- Insulates the two coils that share one stator slot from its steel, in a 200 V motor. Twelve slots a motor, 144,000 liners a year.
- Datum: stator axis. The stack is 76 long, with teeth every 30°.
- Slot: flanks 7.5 from each tooth's middle line, running from 57 to 73 along it. The floor is two flats, 73 from the axis, that meet on the slot's middle line. Under the tooth tips the steel slants inward to an opening 3.4 wide. Corner radii are 0.3 to 0.5.
- At both ends of the stack, plastic caps as wide as the tooth and 4.5 high carry the wire over.
- It goes in endwise before winding. A needle then winds 82 turns of 0.95 mm wire on each tooth, so one side of each of two coils lies against it, and varnish follows.
- The winding runs at about 115 °C. Every 0.1 mm of thickness takes room from copper.

A thin, unbroken wall is wanted along the whole slot, since any joint would be a path from wire to steel. A class F (155 °C) laminate of polyester film and fleece, 0.25 thick in all, does this and costs little copper room. It is die-cut flat, about 67 mm wide, and folded over a hot form.

The fold follows the slot from one tooth tip, along flank and floor, to the other tip, and leaves the opening free for the needle. The parts under the tips hook behind the steel, so the liner can't slip into the bore. It stands 0.02 off the steel, so it slides in endwise.

Bends are 0.3 inside and so 0.55 outside. That is more than the slot's largest corner radius of 0.5, and the film lies on the flats without riding up in a corner.

The length is 82: 3 mm stands out at each end as creepage distance. It stays below the top of the 4.5 mm caps, so the wire doesn't crush its edge.

CAD program (build123d, mm):

```python
"""Slot liner."""

import math
from build123d import *

TEETH = 12
SHEET_T, SHEETS = 0.5, 152
STACK_L = SHEET_T * SHEETS
TOOTH_W, SHOE_AT, YOKE_AT, TIP_AT, SLOT_OPENING = 15, 57, 73, 55.3, 3.4
FILM_T, FILM_BEND_R, FILM_PLAY = 0.25, 0.3, 0.02
LINER_L = STACK_L + 2 * 3  # the slot liners stand out 3 at both ends of the stack: the creepage from wire to steel
HALF_PITCH = 180 / TEETH


def tan(angle):
    return math.tan(math.radians(angle))


def polar(radius, angle):
    return radius * math.cos(math.radians(angle)), radius * math.sin(math.radians(angle))


def from_tooth(along, across):
    """A point beside a tooth, as seen from the middle line of the slot."""
    return polar(math.hypot(along, across), HALF_PITCH - math.degrees(math.atan2(across, along)))


SHOE_TIP = from_tooth(TIP_AT, SLOT_OPENING / 2)  # as seen from the tooth
SHOE_SLANT = math.degrees(math.atan2(SHOE_TIP[1] - TOOTH_W / 2, SHOE_AT - SHOE_TIP[0]))


def liner_line():
    """The middle of the film: from one shoe's tip along tooth and yoke to the other's. The slot lies on the x axis."""
    gap = FILM_PLAY + FILM_T / 2
    tip = (SHOE_TIP[0] + polar(gap, 90 - SHOE_SLANT)[0], SHOE_TIP[1] + polar(gap, 90 - SHOE_SLANT)[1])
    side = [from_tooth(*p) for p in (tip, (SHOE_AT + gap * tan(SHOE_SLANT / 2), TOOTH_W / 2 + gap), (YOKE_AT - gap, TOOTH_W / 2 + gap))]
    return [(x, -y) for x, y in side] + [((YOKE_AT - gap) / math.cos(math.radians(HALF_PITCH)), 0)] + side[::-1]


def thin_wall(corners, thick):
    """A section of one thickness, along a line with rounded corners."""
    with BuildSketch() as section:
        with BuildLine():
            FilletPolyline(*corners, radius=FILM_BEND_R + thick / 2)
        trace(line_width=thick)
    return section.sketch


with BuildPart() as liner:
    extrude(thin_wall(liner_line(), FILM_T), amount=LINER_L / 2, both=True)

result = liner.part
```
